The left side plate of a drone's camera mount holds the tilting tray at any angle from level to 25 degrees nose-up, and shows the operator the angle. Take the tray's pivot as datum, with distances forward and up in mm: an M4 pivot screw passes at (0, 0), a fixed M4 screw at (50, -2.5), and the tray's M4 clamp screw, with a 9 mm washer, at (80, 2.5) when level. The base plate's top is 8.5 below the pivot; it runs under the cheek up to 35 forward and stays inboard of it further ahead, and a bracket's foot rises to 5.5 below the pivot within 12.8 of it. In a hard landing the clamp screw brings 33 N. 600 a year.

The clamp screw travels on an arc of 80 mm radius about the pivot, so the cheek has a 4.2 mm slot on that arc, exactly 25 degrees long. Its ends are the stops. Round the slot the ear has a radius of 10 mm, which leaves 7.9 mm of plate on each side and a full seat for the washer.

The clamp stands 30 mm beyond the fixed screw. There the cheek is 17 deep and 4 thick with a 4.2 mm hole, so 33 x 30 N mm gives about 5 MPa. Phenolic laminate is ample and light, and routs cleanly from sheet.

The lower edge clears the base plate by 0.2 mm and the bracket's foot by 0.3. Ahead of the base plate's wide part it drops to 11 below the pivot for depth. Six shallow marks on the outer face, 5 degrees apart, are the tilt scale.

The part in FreeCAD (millimetres):

```python
"""Left cheek. About the tray's pivot: x aft, y up. The scale is on its outer face."""

import FreeCAD as App
import Part
from FreeCAD import Vector
from math import atan, cos, degrees, hypot, radians, sin, sqrt

CORNER_R = 1.2  # what a 2 mm router bit leaves
M4_CLEAR = 4.2
CHEEK_T = 4
LOW_EYE, HIGH_EYE = 6, 8.5
PIVOT_Y, CHEEK_SCREW_Y = 25, -25
CLAMP_REACH = 80
TILT_MAX = 25
TICK_STEP, TICK_L, TICK_W, TICK_DEPTH = 5, 4, 1, 0.2  # the tilt scale


def polar(r, angle, centre=Vector(0, 0, 0)):
    return centre + Vector(r * cos(radians(angle)), r * sin(radians(angle)), 0)


def arc(a, b, c):
    return Part.Arc(a, b, c).toShape()


def round_corners(plate, corners, radius):
    """Fillet the upright edges of the plate that stand on the corners."""
    middles = [p + Vector(0, 0, CHEEK_T / 2) for p in corners]
    edges = [e for e in plate.Edges if any(e.CenterOfMass.distanceToPoint(m) < 0.001 for m in middles)]
    return plate.makeFillet(radius, edges)


SLOT_R, SLOT_LEVEL = hypot(CLAMP_REACH, HIGH_EYE - LOW_EYE), 180 - degrees(atan((HIGH_EYE - LOW_EYE) / CLAMP_REACH))
SLOT_TILTED = SLOT_LEVEL - TILT_MAX
SLOT_MID = SLOT_LEVEL - TILT_MAX / 2
level_end, tilted_end = polar(SLOT_R, SLOT_LEVEL), polar(SLOT_R, SLOT_TILTED)

ear_r, foot = 10, -HIGH_EYE
boss_r = 8.7
inner_r, outer_r = SLOT_R - ear_r, SLOT_R + ear_r

# The lower edge, from the ear to the pivot boss
lower = [Vector(x, y, 0) for x, y in [
    (-86, -5.5), (-81.5, -11), (-44, -11), (-40.5, foot + 0.2), (-15, foot + 0.2), (-13, -5.2),
    (sqrt(boss_r**2 - 5.2**2), -5.2),
]]

# The upper edge, from the boss to where the slope meets the inside of the ear
bend = Vector(-55, 6, 0)
slope = Vector(-70, 22, 0) - bend
slope.normalize()
along = bend.dot(slope)
neck = bend + slope * (sqrt(along**2 - bend.dot(bend) + inner_r**2) - along)
upper = [Vector(-sqrt(boss_r**2 - 6**2), 6, 0), bend, neck]

outline = Part.Wire(
    Part.makePolygon(lower).Edges
    + [arc(lower[-1], Vector(boss_r, 0, 0), upper[0])]
    + Part.makePolygon(upper).Edges
    + [
        arc(neck, polar(inner_r, SLOT_TILTED + 5), polar(inner_r, SLOT_TILTED)),
        arc(polar(inner_r, SLOT_TILTED), polar(ear_r, SLOT_TILTED - 90, tilted_end), polar(outer_r, SLOT_TILTED)),
        arc(polar(outer_r, SLOT_TILTED), polar(outer_r, SLOT_MID), polar(outer_r, SLOT_LEVEL)),
        arc(polar(outer_r, SLOT_LEVEL), polar(ear_r, SLOT_LEVEL + 25, level_end), lower[0]),
    ]
)
part = Part.Face(outline).extrude(Vector(0, 0, CHEEK_T))
part = round_corners(part, lower[1:3], 2)
part = round_corners(part, lower[:1] + lower[3:] + upper, CORNER_R)

# The clamp's slot
r = M4_CLEAR / 2
slot = Part.Wire([
    arc(polar(SLOT_R - r, SLOT_LEVEL), polar(SLOT_R - r, SLOT_MID), polar(SLOT_R - r, SLOT_TILTED)),
    arc(polar(SLOT_R - r, SLOT_TILTED), polar(r, SLOT_TILTED - 90, tilted_end), polar(SLOT_R + r, SLOT_TILTED)),
    arc(polar(SLOT_R + r, SLOT_TILTED), polar(SLOT_R + r, SLOT_MID), polar(SLOT_R + r, SLOT_LEVEL)),
    arc(polar(SLOT_R + r, SLOT_LEVEL), polar(r, SLOT_LEVEL + 90, level_end), polar(SLOT_R - r, SLOT_LEVEL)),
])
cuts = [Part.Face(slot).extrude(Vector(0, 0, CHEEK_T))]

# The pivot and the screw
for x, y in [(0, 0), (CHEEK_SCREW_Y - PIVOT_Y, LOW_EYE - HIGH_EYE)]:
    cuts.append(Part.makeCylinder(M4_CLEAR / 2, CHEEK_T, Vector(x, y, 0)))

# The tilt scale
w, z = TICK_W / 2, CHEEK_T - TICK_DEPTH
x0 = SLOT_R + 6 - (TICK_L - TICK_W) / 2
x1 = SLOT_R + 6 + (TICK_L - TICK_W) / 2
tick = Part.Face(Part.Wire([
    Part.LineSegment(Vector(x0, -w, z), Vector(x1, -w, z)).toShape(),
    arc(Vector(x1, -w, z), Vector(x1 + w, 0, z), Vector(x1, w, z)),
    Part.LineSegment(Vector(x1, w, z), Vector(x0, w, z)).toShape(),
    arc(Vector(x0, w, z), Vector(x0 - w, 0, z), Vector(x0, -w, z)),
])).extrude(Vector(0, 0, TICK_DEPTH))
for tilt in range(0, TILT_MAX + 1, TICK_STEP):
    cuts.append(tick.rotated(Vector(0, 0, 0), Vector(0, 0, 1), SLOT_LEVEL - tilt))

result = part.cut(cuts)
Part.show(result)
```
